A feeler arm on top of a plastering machine is pushed down by the ceiling, and then lies level until somebody lifts it again. It needs something to lie on, so that its linkage always stops at the same angle. That is your part.

The arm is a round stainless sleeve, 26 mm in diameter. When it lies level its axis is 46 mm above a sheet-metal lid. A rubber pad 2 mm high and about 17 mm across the top is glued to the lid, below a point 150 mm from the arm's pivot. The part travels with the arm and must meet the pad squarely. The top of the sleeve is taken by a clamp screw at 147 mm.

Arm and linkage press down with about 30 N, after a short drop. Mortar falls on it daily. Two per machine make 600 a year.

The rest has to bridge 46 − 2 = 44 mm from the arm's axis to the pad, under a small load. A loop of 4 mm stainless wire does that with one bend and nothing for mortar to lodge in. A turned foot would use more metal and more machine time.

The loop is a U with legs 14 mm apart on their centres and a round bottom of 7 mm radius. It is 18 mm wide outside. Welded opposite the clamp screw, it meets the pad 3 mm off centre, well within its 17 mm top. It stands across the arm, which keeps it steady against sideways knocks.

The legs end 12 mm below the sleeve's axis, where their inner edges touch the 26 mm round. The gap that opens toward their outer edges is filled by the weld. Two legs of 12.6 mm² carry 30 N at about 1 MPa. The round bottom is stressed more, as the pad bends it: 30 N in the middle of a 14 mm span gives at most 30 × 14 / 4 = 105 N mm, or 17 MPa in 4 mm wire. That is a twelfth of the 200 MPa at which 304 yields, so at rest stiffness in handling matters more than strength. The drop is not in this sum. A load let go at once counts double even with no height to fall, and the loop yields at about 12 × 30 = 360 N. What the landing puts on it is still to be tried: let a mounted arm drop on its pad twenty times, as it does in work, and measure the loop's height before and after. If it has sunk, 5 mm wire is nearly twice as strong. 304 needs no coating that mortar could lift.

CAD program (OpenSCAD, mm):

```openscad
// Arm rest.
// A wire loop whose ends lie on the sleeve; it hangs toward -x.

$fn = 96;

LID_Z = 540;
REST_WIRE = 4;
REST_R = 7;
ARM_Z = 586;
ARM_SLOPE = 46;
ARM_SWING = 46;
ARM_D = 26;
CLAMP_AT = 147;
REST_L = (ARM_Z + CLAMP_AT * sin(ARM_SLOPE - ARM_SWING) - LID_Z - 2)
    / cos(ARM_SLOPE - ARM_SWING);
eps = 0.01;

module arm_rest() {
    wire = REST_WIRE;
    r = REST_R;
    start = -sqrt(pow(ARM_D / 2, 2) - pow(r - wire / 2, 2));
    centre = r + wire / 2 - REST_L;

    // straight legs, running slightly into the bend
    for (y = [-r, r])
        translate([centre - eps, y, 0])
            rotate([0, 90, 0])
                cylinder(h = start - centre + eps, d = wire);

    // half-round bend
    translate([centre, 0, 0])
        rotate([0, 0, 90])
            rotate_extrude(angle = 180)
                translate([r, 0])
                    circle(d = wire);
}

arm_rest();
```
